Each drive wheel of a mobile robot is pressed to the floor by a coil spring, and a set screw adjusts the preload. We need the piece between screw and spring. It must keep the spring's upper end centred on the screw while the lower end swings with the wheel.

The spring is 20 mm outside, of 2.4 mm wire, so 15.2 mm inside. The screw is M8 with a dog point 5.5 mm in diameter and 4 mm long; the shoulder behind the point does the pushing. From the spring's end to the block that holds the screw there are 7 mm, shared between this piece and the screw's upward setting. The force reaches 230 N at full bump. Floors are mopped, so expect damp. Two per robot, 80 a year.

A round part with two centring jobs is a plain turning. I use 303 stainless, which cuts freely and needs no plating against damp.

A 20 mm collar, as wide as the spring, takes the end coil. It is 4 mm thick, which leaves 3 mm of the gap for setting the screw. Below it a spigot of 14.6 mm reaches 4 mm into the spring with 0.3 mm of room all round, and a 1 mm chamfer leads it in.

The bore is reamed to 6 mm right through. The 5.5 mm dog point drops in with 0.25 mm a side, so the cap can settle square on the spring. The screw's thread is chamfered at its end down to its core of about 6.5 mm, so I count only the ring between 6 and 6.5 mm diameter as bearing: 230 N on 4.9 mm² is about 47 MPa, which is still low for this steel.

The model, in FreeCAD:

```python
"""Spring cap. It centres the spring's upper end on the preload screw's dog point."""

from math import hypot

import FreeCAD as App
import Part
from FreeCAD import Vector

LEAD_IN = 0.5
SPRING_D = 20
SPRING_WIRE = 2.4
SPRING_CAP = 4


def turned(profile):
    """Revolves (radius, height) points about z."""
    points = [Vector(r, 0, z) for r, z in profile]
    face = Part.Face(Part.makePolygon(points + points[:1]))
    return face.revolve(Vector(0, 0, 0), Vector(0, 0, 1), 360)


def chamfered(points):
    """Profile points; a third number breaks that corner by so much."""
    out = []
    for before, p, after in zip(points[-1:] + points[:-1], points, points[1:] + points[:1]):
        for q in (before, after) if len(p) > 2 else (p,):
            share = p[2] / hypot(q[0] - p[0], q[1] - p[1]) if len(p) > 2 else 0
            out.append((p[0] + (q[0] - p[0]) * share, p[1] + (q[1] - p[1]) * share))
    return out


CAP_SPIGOT = SPRING_D / 2 - SPRING_WIRE - 0.3
CAP_PROFILE = chamfered([(3, -4), (CAP_SPIGOT, -4, 1), (CAP_SPIGOT, 0), (SPRING_D / 2, 0), (SPRING_D / 2, SPRING_CAP, LEAD_IN), (3, SPRING_CAP)])

cap = turned(CAP_PROFILE)

result = cap
Part.show(result)
```
